- Wall between liquid and motor in a magnetically driven spray pump.
- Datum: the pump casing's open face; distances run toward the motor.
- Casing: 46 mm bore, with a counterbore 51.6 mm wide and 1.5 mm deep for a 47 × 2 mm O-ring.
- Wet side: a 21 mm magnet turns from 4 to 18 mm. A ceramic washer, 12 mm across, needs backing at 20.2 mm. A fixed 4 mm spindle ends at 24 mm and needs support there.
- Dry side: the motor's magnet ring has a 29 mm bore and starts at 5 mm; its back is at 27 mm. The motor has a 42 mm locating bore.
- Screws: 3.5 mm tapping screws, 33 mm each side of the axis, through motor ears into the casing.
- 2 bar, 9,000 rpm, pesticide. 80,000 a year.

The magnets need a thin wall that carries no current, since metal would heat in the turning field. Glass-filled polypropylene does that and stands the chemicals.

Between the 21 mm magnet and the 29 mm ring there are 4 mm a side. I give 1.7 mm to the wall, about 0.8 mm to the dry gap and at least 1.3 mm to the wet one, where grit may pass. At 2 bar the hoop stress is 0.2 × 12 / 1.7 = 1.4 MPa. The end is 2.5 mm thick and stops 1 mm short of the ring's back.

A boss inside backs the washer and holds the spindle in a 4.05 mm blind hole, so nothing pierces the wall.

The flange is 3 mm thick. One spigot, 45.8 mm across, centres it in the casing, and another, 41.9 mm, centres the motor on it, which keeps both magnets on one axis. Its face closes the O-ring's groove, squeezing the ring by a quarter. The motor's screws clamp the whole stack.

CAD program (build123d, mm):

```python
"""Pump cup. Keeps the liquid from the motor. One spigot centres it in the casing, the other the motor on it; z runs along the pump's axis toward the motor, and the casing's open face is at z = 66."""

from math import acos, radians, sin, tan
from build123d import *

PUMP_FACE = 66
PUMP_LUGS = 33
CUT = Mode.SUBTRACT
X, Y, Z = Vector(1, 0, 0), Vector(0, 1, 0), Vector(0, 0, 1)


def slope(angle):
    return tan(radians(angle))


def rounded_path(corners, radii, closed=True):
    """Lines through the corners, joined by arcs."""
    ends, edges = [], []
    for k, (corner, radius) in enumerate(zip(corners, radii)):
        if not radius:
            ends.append((corner, None, corner))
            continue
        back, on = (corners[k - 1] - corner).normalized(), (corners[(k + 1) % len(corners)] - corner).normalized()
        half = acos(back.dot(on)) / 2
        ends.append((corner + back * (radius / tan(half)), corner + (back + on).normalized() * (radius / sin(half) - radius), corner + on * (radius / tan(half))))
    for k, (start, middle, stop) in enumerate(ends):
        if (closed or k) and (start - ends[k - 1][2]).length > 1e-6:
            edges.append(Edge.make_line(ends[k - 1][2], start))
        if middle is not None:
            edges.append(Edge.make_three_point_arc(start, middle, stop))
    return Wire(edges)


def sketch(points):
    """A face in the XY plane through corners (x, y) or (x, y, radius)."""
    if sum(a[0] * b[1] - b[0] * a[1] for a, b in zip(points, [*points[1:], points[0]])) < 0:
        points = points[::-1]
    return Face(rounded_path([Vector(*p[:2]) for p in points], [p[2] if len(p) > 2 else 0 for p in points]))


def both_sides(half):
    """An outline from its right half."""
    return [*half, *((-p[0], *p[1:]) for p in half[::-1] if p[0])]


def prism(points, start, stop, draft=0, along="z", at=Location()):
    """The outline drawn from start to stop, narrowing by the draft. Its corners are (x, y) along z, (x, z) along y and (y, z) along x."""
    first, second, axis = {"z": (X, Y, Z), "y": (X, Z, Y), "x": (Y, Z, X)}[along]
    plane = Plane(axis * start, x_dir=first, z_dir=axis * (stop - start))
    face, rise = sketch([(p[0], p[1] * round(plane.y_dir.dot(second)), *p[2:]) for p in points]), Z * abs(stop - start)
    return at * plane.location * (Solid.extrude_taper(face, rise, draft) if draft else Solid.extrude(face, rise))


def pad(*sizes, mode=Mode.ADD, **how):
    add(prism(*sizes, **how), mode=mode)


def round_body(profile, at=Location(), arc=360):
    """The profile (radius, z) turned about z."""
    return at * Solid.revolve(Plane.XZ * sketch(profile), arc, Axis.Z)


def turn(profile, at=Location(), mode=Mode.ADD):
    add(round_body(profile, at), mode=mode)


def rod(at, along, diameter, length, draft=0):
    plane = Plane(tuple(at), z_dir=along)
    return Solid.make_cone(diameter / 2, diameter / 2 - length * slope(draft), length, plane) if draft else Solid.make_cylinder(diameter / 2, length, plane)


def bosses(places, along, diameter, length, draft=0):
    add([rod(at, along, diameter, length, draft) for at in places])


def holes(places, along, diameter, length, draft=0):
    add([rod(at, along, diameter, length, draft) for at in places], mode=CUT)


PUMP_SPINDLE_D = 4
PUMP_SPINDLE_Z = (40, 90)
THRUST_WASHERS = (47.8, 85.2)

with BuildPart() as part:
    pad(both_sides([(5, -39, 5), (29, -17, 22), (29, 17, 22), (5, 39, 5)]), PUMP_FACE, PUMP_FACE + 3, 2)
    turn([(20.8, PUMP_FACE), (22.9, PUMP_FACE), (22.85, PUMP_FACE - 3), (22.3, PUMP_FACE - 3.6), (21, PUMP_FACE - 3.6)])
    turn([(19, PUMP_FACE + 3), (20.95, PUMP_FACE + 3), (20.9, PUMP_FACE + 4.1), (20.5, PUMP_FACE + 4.5), (19.2, PUMP_FACE + 4.5)])
    bosses([(0, 0, PUMP_FACE + 2)], Z, 27.4, 24, 0.6)
    holes([(0, 0, PUMP_FACE)], Z, 24, 23.5, 0.6)
    bosses([(0, 0, 90)], -Z, 9, 89 - THRUST_WASHERS[1], 1)
    holes([(0, 0, PUMP_SPINDLE_Z[1] + 0.3)], -Z, PUMP_SPINDLE_D + 0.05, 6)
    holes([(0, k * PUMP_LUGS, PUMP_FACE) for k in (1, -1)], Z, 3.8, 3)

result = part.part
```
